Two of these stiffen the head of a lift arm, one on each side, which makes 120 a year. Each joins an upright bearing housing, 150 mm in diameter, to a front plate 184 mm wide and 20 mm thick, whose back lies 112 mm ahead of the housing's axis. Heights are from the plate's bottom edge: the housing ends at 180 mm and the plate at 600 mm. The plate is pulled forward with 6 kN at 560 mm and 8.5 kN at 292 mm. The ribs stand 150 mm apart, touching the housing's sides, and everything is welded. The rear should stay open above the housing, for hoses and valves.

The plate stands 420 mm above the housing and would bend forward alone, so the rib has to be deep at the housing and may thin out upward. Laser-cutting makes any outline as easy as a straight one, and I use 10 mm S355.

Up to about 165 mm the rib is 127 mm deep. It runs 15 mm past the housing's axis, where the gap to the round is still only 1.5 mm and a weld can close it. From there the rear edge sweeps in on a 950 mm radius to about 23 mm just below the top, which is 565 mm up. That keeps the rear open. Both corners are rounded.

The highest stress is some 400 mm up, where each rib is 46 mm deep. There 6 kN × 160 mm, on 22 cm³ of ribs and plate together, gives 44 MPa. A small slot, 18 × 8 mm, lies near the bottom.

The part in build123d (millimetres):

```python
"""Head rib."""

from build123d import *

RIB_T = 10
HEAD_T = 20
HEAD_FRONT = 132
HEAD_BACK = HEAD_FRONT - HEAD_T
RIB_REAR, RIB_KNEE, RIB_H, RIB_TOP, RIB_TOP_R, RIB_SWEEP_R, RIB_KNEE_R = -15, 180, 565, 22, 20, 950, 60
RIB_VENT, RIB_VENT_L, RIB_VENT_W = (34, 45), 18, 8


def round_corner(sketch, point, radius):
    fillet(sketch.vertices().sort_by_distance((*point, 0))[0], radius)


knee, top = (RIB_REAR, RIB_KNEE), (HEAD_BACK - RIB_TOP, RIB_H)
with BuildPart() as part:
    with BuildSketch() as outline:
        with BuildLine():
            Polyline(knee, (RIB_REAR, 0), (HEAD_BACK, 0), (HEAD_BACK, RIB_H), top)
            RadiusArc(top, knee, RIB_SWEEP_R)
        make_face()
        round_corner(outline, knee, RIB_KNEE_R)
        round_corner(outline, top, RIB_TOP_R)
        with Locations(RIB_VENT):
            SlotOverall(RIB_VENT_L, RIB_VENT_W, mode=Mode.SUBTRACT)
    extrude(amount=RIB_T)

result = part.part
```
